- Upright of a rover's camera mast; two stand 350 apart. Two a year.
- Datum: height above ground.
- The foot grips it from 300 to 384, in an 18.1 mm bore.
- All clamps above have the same bore: crossbar 949 to 981, antenna holders centred at 572 (right) and 1015 (left), lamp clamp 1047 to 1087 (right).
- Up to three 3 mm leads run inside. They come from the body below the foot, at about 170 and from the middle of the rover, and leave just under the crossbar, on both posts toward the rover's left.
- Nothing may hang lower than 120.
- Load: 50 N sideways at the crossbar, from a branch or a hand.
- Outdoors.

Round clamps and inside leads call for plain tube: 18 × 2 mm 6061, sawn to 1,027 mm, drilled and anodised black. It runs from 138 to 1,165 mm above ground.

The 50 N acts 581 mm above the foot: 29 N m on a section modulus of 363 mm³ is 80 MPa, under a third of yield.

The lead holes are 10 mm. Three leads bunch to 6.5 mm, which leaves room for a rubber grommet. The holes keep away from the bent length: the lower ones sit at 168 mm, below the foot, and the upper one at 908 mm, just under the crossbar, where little bending is left.

There are two lower holes, opposite each other. Left and right posts need theirs on opposite sides, while the upper hole faces left on both, so one drilled tube serves both.

CAD program (CadQuery, mm):

```python
"""Post."""

import cadquery as cq

POST_HOLES_Z, POST_HOLE_D = (168, 908), 10
POST_Z0 = 138
POST_Z1 = 1165
MAST_D = 18
MAST_WALL = 2


def make_tube(d, wall, z0, z1):
    return cq.Workplane("XY", origin=(0, 0, z0)).circle(d / 2).circle(d / 2 - wall).extrude(z1 - z0)


def make_post():
    post = make_tube(MAST_D, MAST_WALL, POST_Z0, POST_Z1)
    # the lower hole goes through both walls, the upper one only through the +X wall
    lower = cq.Workplane("YZ", origin=(0, 0, POST_HOLES_Z[0])).circle(POST_HOLE_D / 2).extrude(MAST_D, both=True)
    upper = cq.Workplane("YZ", origin=(0, 0, POST_HOLES_Z[1])).circle(POST_HOLE_D / 2).extrude(MAST_D)
    return post.cut(lower).cut(upper)


result = make_post()
```
